Inside a robot claw, a micro servo points straight down and turns a cross axle below it. This piece connects the two. All depths are measured down from the end of the servo's collar, on the common axis.

- Servo output: 21-tooth spline, 4.8 mm across, 3 mm long.
- The servo's case has a floor from 2.5 to 4.0 mm down, with an 8.6 mm hole for the drive.
- The cross axle is 4.78 mm across with 1.75 mm ribs. Its top end is 10.6 mm down, and tapers by 0.3 mm a side over 0.8 mm.
- A bearing beam crosses the axis with its top face 18.3 mm down. It is fixed in use, but the axle runs through it, and both go on and come off together with the claw.
- Torque up to 0.18 N m, both ways.
- The axle is pushed in from below by a child, without seeing the socket. The coupling must not drop off when the axle is pulled out.
- 10,000 a year.

No screw can be reached once the axle is in, so the bearing beam does the holding in use. The coupling ends 18.0 mm down, 0.3 mm above that beam. The spline is engaged for 2.7 mm, so the coupling can't fall off it while the claw is on.

When the axle is pulled out, the beam goes with it and only the spline's grip is left. The spline is 0.04 mm tight. In a socket of 4.73 mm, which grips, the axle would be 0.05 mm tight and could take the coupling along. So the axle's socket is 4.85 mm across. The axle slides out with 0.07 mm of play, and the spline has only the coupling's own 2.3 g to hold.

An 8 mm neck passes the floor's hole with 0.3 mm all round. At 0.18 N m the 21 teeth see 80 N, about 6 MPa over the 2.2 mm behind their lead-in. Acetal takes that, and it springs enough to grip the spline.

The axle's socket starts with a long tapered mouth, and fits closely only over its last 3.8 mm. The taper alone wouldn't find the axle blind: it widens by only 0.07 mm a side, which leaves the axle's tapered tip 0.40 mm a side. So the mouth ends in a round 45° countersink, 6.4 mm wide and 1 mm deep, which catches a tip that is 1.1 mm off the axis and brings it to within 0.11 mm. That centres the axle but doesn't turn it, so the child then turns the claw's fingers until the ribs drop in. A 2.4 mm bore above it thins the core of the neck and leaves a 1.5 mm wall under the spline.

Round the middle is a 20 mm disc with a 7 mm rim, hollow below. The mould parts at its top face and needs no slide.

The model, in build123d:

```python
"""Coupling. From the claw servo's spline, in the neck over z = 0, down to a cross axle.

z points up, and z = 0 is the disc's top face, 6.8 mm down from the end of the servo's collar.
"""

import math
from dataclasses import dataclass
from functools import cache
from build123d import *

X = Vector(1, 0, 0)
Z = Vector(0, 0, 1)
ON_FLOOR = (Align.CENTER, Align.CENTER, Align.MIN)
PITCH = 8
BEAM_T = 7.8
CROSS = 4.85  # slides on the 4.78 mm axle; 4.73 would grip it
CROSS_RIB = 1.8
DRAFT = 0.6
WEB = 2.2
WHEEL_RIM = 1.4
SPLINE_DEEP, SPLINE_TIGHT = 0.3, 0.04  # hobby servo splines, 4.8 x 21 teeth and 5.9 x 25
COUPLING_D, COUPLING_RIM, COUPLING_L, COUPLING_NECK, COUPLING_LAND = 20, 7, 11.2, 6.5, 3.8
SINK_D, SINK_DEEP = 6.4, 1  # the 45° countersink that finds the axle
WALL = 1.5


@dataclass(frozen=True)
class Servo:
    """Catalogue sizes of a hobby servo, from the underside of its ears."""
    length: float
    width: float
    ears: float
    ear_holes: tuple
    ear_hole: float
    up: float
    down: float
    axis: float
    collar: float
    collar_h: float
    gear_cover: float
    spline: float
    teeth: int
    spline_h: float
    screw: float
    wire: float


MICRO = Servo(22.8, 12.2, 32.3, (27.8, 0), 2.4, 6.8, 15.9, 6.1, 11.6, 4, 5.6, 4.8, 21, 3, 2, 1.3)


def aim(at, way, across=None):
    """A place whose z points along `way`, and whose x along `across`."""
    way = Vector(way)
    return Plane(at, x_dir=across or (X if abs(way.Z) > 0.9 else Z), z_dir=way).location


def heading(angle):
    return Vector(math.cos(math.radians(angle)), math.sin(math.radians(angle)), 0)


def drafted(sketch, z0, z1, angle=DRAFT):
    """The sketch drawn from z0 to z1, narrowing by the draft."""
    start = Plane((0, 0, z0), z_dir=Z * (z1 - z0))
    with BuildPart() as part:
        for face in sketch.faces():
            prism = extrude(Pos(0, 0, z0) * face, amount=abs(z1 - z0), dir=start.z_dir, mode=Mode.PRIVATE).solid()
            add(prism.draft(prism.faces().filter_by(Plane.XY, reverse=True), start, angle))
    return part.part


def disc(d, at=(0, 0)):
    with BuildSketch() as sketch:
        with Locations(at):
            Circle(d / 2)
    return sketch.sketch


def cross(d=CROSS, rib=CROSS_RIB):
    with BuildSketch() as sketch:
        Rectangle(PITCH, rib)
        Rectangle(rib, PITCH)
        Circle(d / 2, mode=Mode.INTERSECT)
    return sketch.sketch


@cache
def cross_hole(z0=-PITCH / 2, z1=PITCH / 2):
    with BuildPart() as part:
        extrude(Plane.XY.offset(z0) * cross(), amount=z1 - z0)
    return part.part


def spline(servo, tight=0):
    with BuildSketch() as sketch:
        Polygon(*[heading(180 * k / servo.teeth) * ((servo.spline - tight) / 2 - SPLINE_DEEP * (k % 2)) for k in range(2 * servo.teeth)], align=None)
    return sketch.sketch


def spline_socket(servo, depth):
    """Along +z, with a lead-in at its mouth."""
    with BuildPart() as part:
        extrude(spline(servo, SPLINE_TIGHT), amount=depth)
        Cone(servo.spline / 2 + 0.2, servo.spline / 2 - 0.4, 0.6, align=ON_FLOOR)
    return part.part


floor, socket = BEAM_T - COUPLING_L - 0.1, MICRO.spline_h - 0.3
with BuildPart() as part:
    add(drafted(disc(COUPLING_D), 0, -COUPLING_RIM))
    add(drafted(disc(COUPLING_D - 2 * WHEEL_RIM), -COUPLING_RIM, -WEB), mode=Mode.SUBTRACT)
    add([drafted(disc(PITCH), 0, z) for z in (-COUPLING_L, COUPLING_NECK)])
    add(aim((0, 0, COUPLING_NECK), -Z) * spline_socket(MICRO, socket), mode=Mode.SUBTRACT)
    add([cross_hole(floor - COUPLING_LAND, floor), drafted(cross(), floor - COUPLING_LAND, -COUPLING_L, -1)], mode=Mode.SUBTRACT)
    add(drafted(disc(2.4), floor, COUPLING_NECK - socket - WALL), mode=Mode.SUBTRACT)
    with Locations((0, 0, -COUPLING_L)):
        Cone(SINK_D / 2, SINK_D / 2 - SINK_DEEP, SINK_DEEP, align=ON_FLOOR, mode=Mode.SUBTRACT)

result = part.part
```
